- Weather cover for the rear deck of a farm drone, over the lid of its power bay.
- Datum: midway between the rear arm hinges; x aft, y right, z up. The deck is an aluminium plate, flat at z 36, and ends aft at x 150.
- The power lid lies at x 65 to 141, y ±120, and stands 2.4 mm proud, with screw heads on top.
- Two position aerials, 36 mm across, stand up from the deck at x 84, y ±148.
- The battery's head comes down to z 42 between y ±46, as far aft as x 102; its body ends at x 48. Both must lift out freely.
- M3 threads in the deck: x 143 with y ±137, and x 110 with y ±180.
- 20,000 a year, used in sun, rain and dust.

The battery decides the plan: the cover has to be a U, with two wide wings beside the battery's head and a narrow bridge behind it. The bridge starts at x 107 and the wings at y ±53, so the head passes with at least 5 and 7 mm to spare.

It carries no load, so a 2 mm shell is enough. It is in ASA because it stands in the sun, and injection moulded because it has many facets and 20,000 are needed a year. Round each aerial the skin rises to z 70 in a collar with a 38 mm hole, which keeps water on the cover's top away from the gap. The lower edge is notched by 2.7 mm where it crosses the power lid. The cover's back overhangs the deck by 16 mm, so dust and spray can come in there from below; the power lid has a gasket of its own.

Four wells bring the skin down to the deck for short M3 screws. Round 3.4 mm holes would leave only 0.2 mm each way over a 360 mm span, so many mouldings would have to be forced to meet the threads. A moulding varies by some 0.2%, or 0.7 mm, and when both warm by 40 K in the sun the ASA outgrows the aluminium deck by another 1.0 mm: together about 0.9 mm at each end. So the holes are slots of 3.4 by 5 mm, long across the aircraft, which give the screws 1.0 mm each way. The wells are 8 mm wide, so that the screw heads can shift too. At the aerials the same sum gives 0.7 mm: a 37 mm hole would leave a gap of only 0.5 mm, and the 38 mm holes leave 1.0 mm.

The part in build123d (millimetres):

```python
"""Tail cover."""

import math
from functools import cache
from build123d import *

X = Vector(1, 0, 0)
Z = Vector(0, 0, 1)
CUT = Mode.SUBTRACT
CLEAR = {2.5: 2.9, 3: 3.4, 4: 4.5, 5: 5.5, 6: 6.6}  # ISO 273 medium


def tan(degrees):
    return math.tan(math.radians(degrees))


def both(points):
    """The points, and their mirror images on the left side in reverse order."""
    return [*points, *[(p[0], -p[1], *p[2:]) for p in reversed(points) if p[1]]]


FORK = 31  # from the datum up to the underside of the deck plate
PLATE_T = 5
TOP = FORK + PLATE_T
SHELL = 2
TAIL_R = 6
TAIL_MIDDLE = [(112, 120, 20), (162, 120, 20), (114, 118, 48), (150, 118, 48), (160, 118, 38)]
TAIL_SIDE = [(62, 58, 20), (162, 58, 20), (162, 160, 20), (112, 196, 20), (63, 190, 20), (64, 60, 52), (140, 60, 52), (138, 154, 52), (106, 176, 52), (65, 176, 52),
             (160, 60, 38), (160, 158, 38), (111, 194, 38), (64, 188, 38)]
TAIL_SCREWS = [(143, 137), (110, 180)]
SCREW_SLOT = (CLEAR[3], 5)  # long across the aircraft, where moulding spread and heat shift the holes by 0.9
POWER_LID = (103, 0, 76, 240)
POWER_LID_T = 1.5
POWER_GASKET_T = 1
RTK_AT = (84, 148)
RTK_D = 38


def on(at=(0, 0, 0), along=Z):
    return Plane(Vector(at), x_dir=X if abs(Vector(along).X) < 1e-9 else None, z_dir=Vector(along))


def level(z):
    return Plane.XY.offset(z)


def oblong(x, y, length, width, radius):
    with BuildSketch() as sketch:
        with Locations((x, y)):
            RectangleRounded(length, width, radius)
    return sketch.sketch


def prism(sketch, height, draft=0):
    if not draft:
        return Solid.extrude(sketch.face(), Z * height)
    solid = Solid.extrude_taper(sketch.face(), Z * abs(height), draft)
    return solid if height > 0 else solid.mirror(Plane.XY)


def pad(sketch, plane, height, draft=0, mode=Mode.ADD):
    """Extrudes a sketch from a plane; with draft it narrows away from that plane."""
    add(plane * prism(sketch, height, draft), mode=mode)


def boss(at, d, height, draft=0, along=Z, mode=Mode.ADD):
    """A round boss, or with CUT a hole; with draft it narrows away from its foot."""
    plane = on(at, Vector(along) * math.copysign(1, height))
    tip = d / 2 - abs(height) * tan(draft)
    add(Solid.make_cone(d / 2, tip, abs(height), plane) if draft else Solid.make_cylinder(d / 2, abs(height), plane), mode=mode)


def lump(points, radius):
    """The faceted body round these corner points, with every edge rounded."""
    with BuildPart() as body:
        ConvexPolyhedron(points)
        offset(amount=radius, kind=Kind.ARC)
    return body.part


def either_side(points):
    return [points, [(x, -y, z) for x, y, z in points]]


def screw_well(at, depth, along=Z, d=7):
    """The outside and the room of a sunk, slotted seat for an M3 screw, from the face that it is screwed to."""
    plane = on(at, along)
    outer = Solid.make_cone(d / 2 + SHELL, d / 2 + SHELL + depth * tan(1.5), depth, plane)
    room = Solid.make_cone(d / 2, d / 2 + depth * tan(1.5), depth, plane.offset(SHELL))
    return outer, room.fuse(plane * prism(oblong(0, 0, *SCREW_SLOT, 1.5), SHELL))


@cache
def tail_body(inset=0):
    with BuildPart() as body:
        for points in (both(TAIL_MIDDLE), *either_side(TAIL_SIDE)):
            add(lump(points, TAIL_R - inset))
        split(bisect_by=level(TOP))
        for at in both([RTK_AT]):
            boss((*at, 50), RTK_D + 10 - 2 * inset, 20 - inset, 6)
        add([screw_well((*at, TOP), 30, d=8)[0 if inset else 1] for at in both(TAIL_SCREWS)], mode=CUT)
    return body.part


with BuildPart() as cover:
    add(tail_body())
    add(tail_body(SHELL), mode=CUT)
    for at in both([RTK_AT]):
        boss((*at, 66), RTK_D, 6, mode=CUT)  # 1 clear of the aerial all round
    pad(oblong(*POWER_LID[:2], POWER_LID[2] + 1, POWER_LID[3], 1), level(TOP), POWER_GASKET_T + POWER_LID_T + 0.2, mode=CUT)

result = cover.part
```
